- Clips a 20 mm harness beside a robot's elbow, at the end of the free loop that lets the elbow bend.
- Datum: elbow axis (y) at the arm's centre plane; x forward, z up; mm.
- Fixing: two M6 threads at x 18, z 103 and z 121, in a machined aluminium face at y −34 that looks outward, toward −y.
- The harness is to be held at (31, −139, 190), running upright. Its clip stands on a flat that faces −x, with an M6 screw 18 nearer the arm.
- Above the axis, the lower arm's end and its cover stay below z 80 in every pose.
- The loop tugs with up to 50 N, in any direction, at every elbow move.
- Visible from outside; spatter and dust.
- Yearly need: 1,000.

The harness hangs about 100 mm out from the housing and well above the screws. A flat foot with one long ear, bent square to it, gets there with a single bend. It is laser-cut from S235 and powder coated, because it shows.

The ear leaves the foot 40 mm high and slants upward to the clip, so it stays above the turning arm end; its lowest edge is at z 92. Taken across the ear, 50 N at 99 mm on a 40 × 6 mm section gives about 20 MPa in bending. The clip also sits 78 mm above the middle of that section, and the twist adds about 9 MPa of shear. Together they come to about 26 MPa, low enough for a load that returns with every move.

The 6 mm sheet gives the M6 clip screw a full diameter of thread, with no loose nut. The foot's two 6.6 mm holes stand one above the other, 18 mm apart, to match the threads. Large radii, 15 and 20 mm, ease the ear's slanted edges.

The model, in build123d:

```python
"""Elbow cable bracket."""

import math
from collections import namedtuple
from build123d import *

WAYS = {"+X": Vector(1, 0, 0), "-X": Vector(-1, 0, 0), "+Y": Vector(0, 1, 0), "-Y": Vector(0, -1, 0), "+Z": Vector(0, 0, 1), "-Z": Vector(0, 0, -1)}
PITCH = {3: 0.5, 4: 0.7, 5: 0.8, 6: 1, 8: 1.25, 10: 1.5, 16: 2}  # ISO 261 coarse threads
CLEAR = {3: 3.4, 4: 4.5, 5: 5.5, 6: 6.6, 8: 9, 10: 11, 16: 18}  # clearance holes, ISO 273 medium but for M16
Flat = namedtuple("Flat", "up at w h stock r", defaults=[25])  # a milled face or pocket; at is the middle of its floor
Seat = namedtuple("Seat", "up at d stock cored fit lead", defaults=[0, False, 0])  # a round recess; at is the middle of its floor, lead the depth of its lead-in
Spots = namedtuple("Spots", "up points d stock")  # spot faces and counterbores; the points lie on their floors
Holes = namedtuple("Holes", "up points d depth through reamed", defaults=[True, False])  # the points lie in their mouths
Taps = namedtuple("Taps", "up points d depth through fine", defaults=[False, 0])
Sheet = namedtuple("Sheet", "plane t corners holes windows bends", defaults=[(), (), ()])  # in the flat; a flange lies left of its bend


def facing(at, up):
    """The plane through at that looks along up."""
    return Plane(origin=at, x_dir=(0, 1, 0) if "X" in up else (1, 0, 0), z_dir=WAYS[up])


def oblong(x0, x1, y0, y1, r):
    """The corners of a rounded rectangle."""
    return [(x0, y0, r), (x1, y0, r), (x1, y1, r), (x0, y1, r)]


def bend_rule(t):
    """Inner radius, k factor and length in the flat of a square bend."""
    r, k = (t, 0.38) if t < 6 else (t + 2, 0.43)
    return r, k, math.pi / 2 * (r + k * t)


def deduction(t):
    r, _, allowance = bend_rule(t)
    return 2 * (r + t) - allowance


LEAD_SLOPE = math.tan(math.radians(30))  # lead-ins for spigots, bearings, seals and O-rings
TRUNK_CLIP = 20
CLIP_EAR = 8.2
GUIDE_T = 6
ELBOW_SEAT = -34
ELBOW_GUIDE_TAPS = Taps("-Y", [(18, ELBOW_SEAT, z) for z in (103, 121)], 6, 12, True)
ELBOW_GUIDE_X = 50
ELBOW_CLIP = (ELBOW_GUIDE_X - GUIDE_T, -139, 190)
ELBOW_CLIP_TAP = Taps("-X", [(ELBOW_CLIP[0], ELBOW_CLIP[1] + TRUNK_CLIP / 2 + CLIP_EAR, ELBOW_CLIP[2])], 6, GUIDE_T, True)
ELBOW_GUIDE_EDGE = ELBOW_GUIDE_X - deduction(GUIDE_T)
ELBOW_GUIDE = Sheet(facing((0, ELBOW_SEAT, 0), "-Y"), GUIDE_T,
                    [(6, 92, 8), (ELBOW_GUIDE_EDGE + 45, 92, 20), (ELBOW_GUIDE_EDGE + 112, ELBOW_CLIP[2] - 20, 20), (ELBOW_GUIDE_EDGE + 112, ELBOW_CLIP[2] + 11, 8),
                     (ELBOW_GUIDE_EDGE + 74, ELBOW_CLIP[2] + 11, 8), (ELBOW_GUIDE_EDGE + 28, 132, 15), (6, 132, 8)],
                    [(x, z, CLEAR[6]) for x, _, z in ELBOW_GUIDE_TAPS.points], bends=[[(ELBOW_GUIDE_X - deduction(GUIDE_T) / 2, z) for z in (132, 92)]])


def arcs(corners):
    """Each corner (x, y, radius) of an outline as start, middle, end and centre of its arc, and the sense of its turn."""
    out = []
    for before, (x, y, r), after in zip(corners[-1:] + corners[:-1], corners, corners[1:] + corners[:1]):
        p = Vector(x, y)
        a, b = (Vector(*before[:2]) - p).normalized(), (Vector(*after[:2]) - p).normalized()
        if not r:
            out.append((p, p, p, p, 0))
            continue
        half, inward = math.acos(a.dot(b)) / 2, (a + b).normalized()
        centre = p + inward * (r / math.sin(half))
        out.append((p + a * (r / math.tan(half)), centre - inward * r, p + b * (r / math.tan(half)), centre, 1 if b.cross(a).Z > 0 else -1))
    return out


def outline(corners, plane=Plane.XY):
    """A sketch of straight lines with rounded corners."""
    clockwise = sum(a[0] * b[1] - a[1] * b[0] for a, b in zip(corners, corners[1:] + corners[:1])) < 0
    rounds, edges = arcs(corners[::-1] if clockwise else corners), []
    for (start, middle, end, _, turn), following in zip(rounds, rounds[1:] + rounds[:1]):
        if turn:
            edges.append(Edge.make_three_point_arc(start, middle, end))
        if (following[0] - end).length > 1e-5:
            edges.append(Edge.make_line(end, following[0]))
    return plane * Face(Wire(edges))


def prism(corners, plane, height):
    return Solid.extrude(outline(corners, plane), plane.z_dir * height)


def rod(d, z0, z1, plane=Plane.XY):
    return Solid.make_cylinder(d / 2, z1 - z0, plane.offset(z0))


def turned(profile, plane=Plane.XY):
    """A profile of (radius, z) or (radius, z, fillet), revolved about the plane's normal."""
    corners = [(*p, 0)[:3] for p in profile]
    return Solid.revolve(outline(corners, Plane(plane.origin, plane.x_dir, -plane.y_dir)), 360, Axis(plane.origin, plane.z_dir))


def tap_drill(taps):
    """Diameter and depth of the hole under a thread."""
    pitch = taps.fine or PITCH[taps.d]
    return round(taps.d - pitch + 0.01, 1), taps.depth + 2 * pitch


def cutters(cut):
    """What a machined feature takes away."""
    if isinstance(cut, Flat):
        return [prism(oblong(-cut.w / 2, cut.w / 2, -cut.h / 2, cut.h / 2, cut.r), facing(cut.at, cut.up), cut.stock)]
    r = cut.d / 2
    if isinstance(cut, Seat):
        mouth = [(r, cut.stock - cut.lead), (r + cut.lead * LEAD_SLOPE, cut.stock)] if cut.lead else [(r, cut.stock)]
        return [turned([(0, 0), (r, 0), *mouth, (0, cut.stock)], facing(cut.at, cut.up))]
    if isinstance(cut, Spots):
        return [rod(cut.d, 0, cut.stock, facing(p, cut.up)) for p in cut.points]
    if cut.through:
        return [rod(cut.d, -cut.depth, 0, facing(p, cut.up)) for p in cut.points]
    if isinstance(cut, Holes) and not cut.reamed:
        return [turned([(0, 0), (r, 0), (r, -cut.depth), (0, -cut.depth - 0.18 * cut.d)], facing(p, cut.up)) for p in cut.points]
    core, deep = tap_drill(cut) if isinstance(cut, Taps) else (cut.d - 0.2, cut.depth + 1)
    profile = [(0, 0), (r, 0), (r, -cut.depth), (core / 2, -cut.depth), (core / 2, -deep), (0, -deep - 0.18 * core)]
    return [turned(profile, facing(p, cut.up)) for p in cut.points]


def folded(sheet):
    """A sheet metal piece: its flat, cut through at each bend, with the flanges turned up square."""
    r, _, allowance = bend_rule(sheet.t)
    flat = outline(sheet.corners)
    for hole in [Face(Wire.make_circle(d / 2, Plane((x, y, 0)))) for x, y, d in sheet.holes] + [outline(w) for w in sheet.windows]:
        flat -= hole
    parts, zones = [], []
    for a, b in sheet.bends:
        along = Vector(b) - Vector(a)
        zone = Plane(a, along, (0, 0, 1))
        flat -= outline(oblong(-0.01, along.length + 0.01, -allowance / 2, allowance / 2, 0), zone)
        zones.append((zone, along.length))
    faces = list(flat.faces())
    for zone, length in zones:
        hinge = Axis(zone.from_local_coords((0, -allowance / 2, r + sheet.t)), zone.x_dir)
        flange = min(faces, key=lambda f: f.distance_to(zone.from_local_coords((length / 2, allowance / 2 + 0.1))))
        faces.remove(flange)
        parts.append(Solid.extrude(flange, (0, 0, sheet.t)).translate(-zone.y_dir * allowance).rotate(hinge, 90))
        root = Plane(zone.from_local_coords((0, -allowance / 2)), zone.x_dir, -zone.y_dir)
        parts.append(Solid.revolve(outline(oblong(0, length, 0, sheet.t, 0), root), 90, hinge))
    return [part.transform_shape(sheet.plane.reverse_transform) for part in [Solid.extrude(faces[0], (0, 0, sheet.t))] + parts]


def sheet_piece(sheet, *tapped):
    with BuildPart() as piece:
        add(folded(sheet))
        for taps in tapped:
            add(cutters(taps), mode=Mode.SUBTRACT)
    return piece.part


result = sheet_piece(ELBOW_GUIDE, ELBOW_CLIP_TAP)
```
